Design the blade that marks a stage's home position by blocking a fixed slot sensor. It rides on the inner face of a moving sheet arm, 1.5 thick. Origin: on that face, midway between its two M3 slots; x forward, y toward the sensor, z up.

- Arm: slots at x ±4, with 1 mm of adjustment along x. A technician sets the flag from the outside with one key.
- Sensor: slot 5 high, centred at z -4.5, open at y 19.5; beam at y 21.5. A post begins at y 25.
- At home the beam is at x 8 and must just be blocked. It stays blocked for the next 11 mm of forward travel.
- The arm's own bend begins at z 7.25.
- No load but its own weight; 100 a year.

With the front edge at x 8, a blade 16 mm wide keeps the beam covered for the whole 11 mm with 5 mm to spare. It reaches to y 24, past the beam and 1 mm clear of the post, and runs through the middle of the slot with 1.75 mm of air on each side.

It is a plain angle in 1.5 mm stainless 304. The leg stands up behind the arm and ends at z 5.25, below the arm's bend. Since only the outside is reached with a key, the threads are in the flag itself: M3 in 1.5 mm gives three turns, enough for a part that carries nothing.

Those holes come within 0.75 mm of the bend, where bending would pull them oval. They are therefore drilled and tapped after the leg is bent up.

CAD program (OpenSCAD, mm):

```openscad
// Flag. The home sensor's blade; its leg stands up behind the side arm. The origin is in the middle of its outer corner.

$fn = 96;
eps = 0.01;

CARRIAGE_W = 30;
POST_Y = 10;
HOME_Z = 40.5;
SHEET_T = 1.5;
ARM_Y = -CARRIAGE_W / 2 - SHEET_T;
BLADE_TIP_Y = POST_Y - 1;
FLAG_W = 16;
FLAG_H = 10.5;
FLAG_SCREW_Z = 45;
FLAG_PITCH = 8;
FLAG_Z = HOME_Z - SHEET_T / 2;
FLAG_HOLES = [for (x = [-FLAG_PITCH / 2, FLAG_PITCH / 2]) [x, FLAG_SCREW_Z - FLAG_Z]]; // from the middle of the flag's outer corner

// A sheet angle: the blade reaches along +y and the leg stands up. The origin is in the middle of its outer corner.
module blade(width, reach, leg) {
    bend_r = 2 * SHEET_T;
    rotate([90, 0, 90])
        linear_extrude(width, center = true)
            difference() {
                // inner bend
                offset(r = -SHEET_T) offset(delta = SHEET_T)
                    union() {
                        square([reach, SHEET_T]);
                        square([SHEET_T, leg]);
                    }
                // outer bend
                difference() {
                    translate([-eps, -eps]) square(bend_r + eps);
                    translate([bend_r, bend_r]) circle(bend_r);
                }
            }
}

difference() {
    blade(FLAG_W, BLADE_TIP_Y - ARM_Y - SHEET_T, FLAG_H);
    for (p = FLAG_HOLES)
        translate([p[0], -eps, p[1]])
            rotate([-90, 0, 0])
                cylinder(h = SHEET_T + 2 * eps, r = 3 / 2);
}
```
